A table's rail and belt need a lid that stays still while the carriage runs beneath it and reaches round both sides. Heights are from the bed's floor, widths from the rail's centre line. The lid rests on two end plates with tops at 46.5. Their M3 screws are 50 each side, and the two pairs are 586 apart.

The carriage's top passes at 38 and carries plastic glides up to 46. The table's underside passes at 53, and its supports 87 out. The bed's finger guard reaches 74.5 out, and the lid must overlap it. Somebody may lean on the middle with 200 N while the carriage is elsewhere. There are two in a machine, 400 a year, in a workshop with hands about, so no sharp edges.

A long lid held only at its ends has to be stiff in itself, and there is little height for it. I fold it from 1.5 mm sheet, 162 wide with its top at 48, and curl both long edges inward. The curls hide the cut edge and run up again 2 mm inside. They do nothing for the two ends, which would stay square cut sheet within reach of hands. So both ends, curls included, are rounded to 0.5 mm on both faces. That is done on the flat blank, because a file hardly gets into a curl 3 mm wide.

Each lip is 8.5 deep. With them the lid sags about 0.2 mm under its own weight. A flat strip would sag some 3 mm and rub on the glides. The lips end at 39.5, 1.5 above the carriage, while the glides are only 0.5 below the sheet. When someone leans on it over the carriage, it lands on plastic before steel meets aluminium.

With the carriage away, 200 N in the middle gives 200 × 586/4 × 7.1/948 = 219 MPa at the lips. That could leave a bend in soft DC01, so the sheet is S355. It is powder-coated and held by two M3 screws at each end.

CAD program (CadQuery, mm):

```python
"""Y cover."""

import cadquery as cq

CLEARANCE = {3: 3.4, 4: 4.5, 5: 5.5, 6: 6.6, 8: 9, 10: 11}

SHEET = 1.5
WELL_Y = (70, 670)  # the two ends of the bed
END_PLATE, COVER_X, COVER_Y, COVER_TOP, COVER_LIP = 10, 81, (72, 688), 48, 8.5
HEM = 2  # the lips are curled inward and run up again this far, which stiffens the long covers
END_R = 0.5  # on both faces of the two cut ends, for the sake of hands; rounded before folding
Y_COVER_SCREWS = [
    (x, y) for x in (-50, 50) for y in (74 + END_PLATE / 2, WELL_Y[1] - END_PLATE / 2)
]


def at_y(y):
    """A sketch in x and z that is extruded toward the front."""
    return cq.Workplane("XZ", origin=(0, y, 0))


def hemmed_channel(plane, half, top, t, length):
    """Sheet of thickness t, bent to an inside radius of t."""
    curl = top - COVER_LIP + 2 * t
    bend = half - 2 * t
    return (
        plane.moveTo(0, top)
        .lineTo(bend, top)
        .tangentArcPoint((half, top - 2 * t), relative=False)
        .lineTo(half, curl)
        .tangentArcPoint((half - 4 * t, curl), relative=False)
        .lineTo(half - 4 * t, curl + HEM)
        .lineTo(half - 3 * t, curl + HEM)
        .lineTo(half - 3 * t, curl)
        .tangentArcPoint((half - t, curl), relative=False)
        .lineTo(half - t, top - 2 * t)
        .tangentArcPoint((bend, top - t), relative=False)
        .lineTo(0, top - t)
        .close()
        .extrude(length)
        .mirror("YZ", union=True)
    )


cover = hemmed_channel(at_y(COVER_Y[1]), COVER_X, COVER_TOP, SHEET, COVER_Y[1] - COVER_Y[0])
cover = cover.cut(
    cq.Workplane("XY", origin=(0, 0, COVER_TOP))
    .pushPoints(Y_COVER_SCREWS)
    .circle(CLEARANCE[3] / 2)
    .extrude(-SHEET)
)
cover = cover.faces("|Y").edges().fillet(END_R)

result = cover
```
